When a placement machine raises the feeder table of a trolley by up to 45 mm, two shafts under the table keep it upright, each sliding in a ball bush of 25 mm bore that is pushed on from below at assembly. Measured down from the table's underside, the shaft's upper end seats in a 25.03 mm pocket at 6 mm, the bush reaches from 60 to 172 mm with the table parked, and an 8 mm thick collar on the lower end must meet the bush when the 45 mm are used up; an M8 screw enters 16.3 mm at the top and another 12 mm at the collar. Docking puts 100 N sideways on each shaft at the table, it is greased twice a year, and the yearly need is 300.

Balls running on a soft shaft would dent it, so I start from 25 mm shafting that is sold hardened and ground. Only the ends are then machined, and the running surface stays as bought.

The length follows from the stroke. The collar has to sit 45 mm below the bush, at 172 + 45 = 217 mm under the table. The top end seats at 6 mm, so the shaft is 211 mm long.

Bending is small, even with the table fully raised: 100 N x (60 + 45) mm = 10.5 N m, which is about 7 MPa in a 25 mm round bar. The bush decides the diameter, not the load.

Both ends have an M8 thread on the axis, so nothing stands out from the shaft's side and the bush can pass over the lower end. The threads are 19 mm deep, enough for the longer screw, and equal, so the shaft can go in either way up. A 1 mm chamfer leads the shaft into the bush and the pocket.

The model, in FreeCAD:

```python
"""Lift shaft. Z runs up from its lower end, which lies 217 mm below the table's underside."""

import FreeCAD as App
import Part
from FreeCAD import Vector

Z = Vector(0, 0, 1)
THREAD = {3: 0.5, 4: 0.7, 5: 0.8, 6: 1, 8: 1.25, 10: 1.5}
CORE = {3: 2.5, 4: 3.3, 5: 4.2, 6: 5, 8: 6.8, 10: 8.5}
HEAD_T = 20
HEAD_Z = 765
LIFT = 40
SHAFT_D = 25
SHAFT_THREAD = 19
STROKE = LIFT + 5  # the collars stay clear of the bushes at working height, also on a low floor
FLANGE_FLOOR = 6
BUSH_L = 112
BUSH_Z = HEAD_Z - HEAD_T
TABLE_T = 20
TABLE_Z = 825
UNDER = TABLE_Z - TABLE_T
SHAFT_Z = BUSH_Z - BUSH_L - STROKE
SHAFT_L = UNDER - FLANGE_FLOOR - SHAFT_Z


def drill(shape, places, way, d, depth):
    return shape.cut([Part.makeCylinder(d / 2, depth, p, way) for p in places])


def tap(shape, places, way, m, depth):
    """Blind threads, drilled three pitches deeper."""
    shape = drill(shape, places, way, m, depth)
    return drill(shape, places, way, CORE[m], depth + 3 * THREAD[m])


p = Part.makeCylinder(SHAFT_D / 2, SHAFT_L)
p = p.makeChamfer(1, [e for e in p.Edges if isinstance(e.Curve, Part.Circle)])
p = tap(p, [Vector(0, 0, 0)], Z, 8, SHAFT_THREAD)
p = tap(p, [Vector(0, 0, SHAFT_L)], -Z, 8, SHAFT_THREAD)

result = p
Part.show(result)
```
